- Joins the negative poles of a main switch and a contactor in a 48 V cabinet.
- Datum: middle between the two devices, on their common terminal row; x along the row, y up, all in one plane.
- Negative poles: M10 threads at x = -90 and 90.
- The positive poles lie between them, joined by a bar that fills x = ±52.5, y = ±12.5. Keep at least 8 clear of it.
- Insulating barriers stand at x = ±65 and reach y = 16.
- A clear cover ends at y = 53.
- Current: 220 A steady, behind a 300 A fuse.
- Closed cabinet, up to 50 °C. One per vehicle, 20 a year.

The straight way between the poles is taken by the positive bar, so this link has to go round it. Bending a bar out of the plane would bring live copper toward the cover. Cutting a flat bridge keeps it in the terminals' own plane, and from sheet it is a single laser cut.

It is 5 mm copper, 25 wide throughout, which gives 125 mm². At 220 A that is 1.8 A/mm². Over some 250 mm of path the resistance is about 35 microohm, so it makes 1.7 W.

The bridge rises 35 between centre lines. Its lower edge is then at y = 22.5: 10 mm from the positive bar and 6.5 above the barriers. The upper edge, at 47.5, stays under the cover.

The two holes are 11 mm for M10, and every corner has a 5 mm radius. Tin keeps the contact faces from oxidising.

The model, in CadQuery:

```python
"""Minus link. Passes over the plus link."""

import cadquery as cq

COLUMNS = (-215, -85, 45)
POLE = 25
BUSBAR, BRIDGE_RISE = (25, 5), 35  # 125 mm2
BRIDGE_PITCH = COLUMNS[1] - COLUMNS[0] + 2 * POLE
CLEARANCE = {3: 3.4, 4: 4.5, 5: 5.5, 6: 6.6, 8: 9, 10: 11, 12: 13.5, 14: 15.5, 16: 17.5}  # ISO 273


def bar_ends(pitch):
    return [(-pitch / 2, 0), (pitch / 2, 0)]


w, t = BUSBAR
bar = (
    cq.Workplane("XY")
    .center(0, BRIDGE_RISE / 2)
    .rect(BRIDGE_PITCH + w, BRIDGE_RISE + w)
    .extrude(t)
    .cut(cq.Workplane("XY").rect(BRIDGE_PITCH - w, 2 * BRIDGE_RISE - w).extrude(t))
    .edges("|Z")
    .fillet(5)
    .faces(">Z")
    .workplane(origin=(0, 0, 0))
    .pushPoints(bar_ends(BRIDGE_PITCH))
    .hole(CLEARANCE[10])
)

result = bar
```
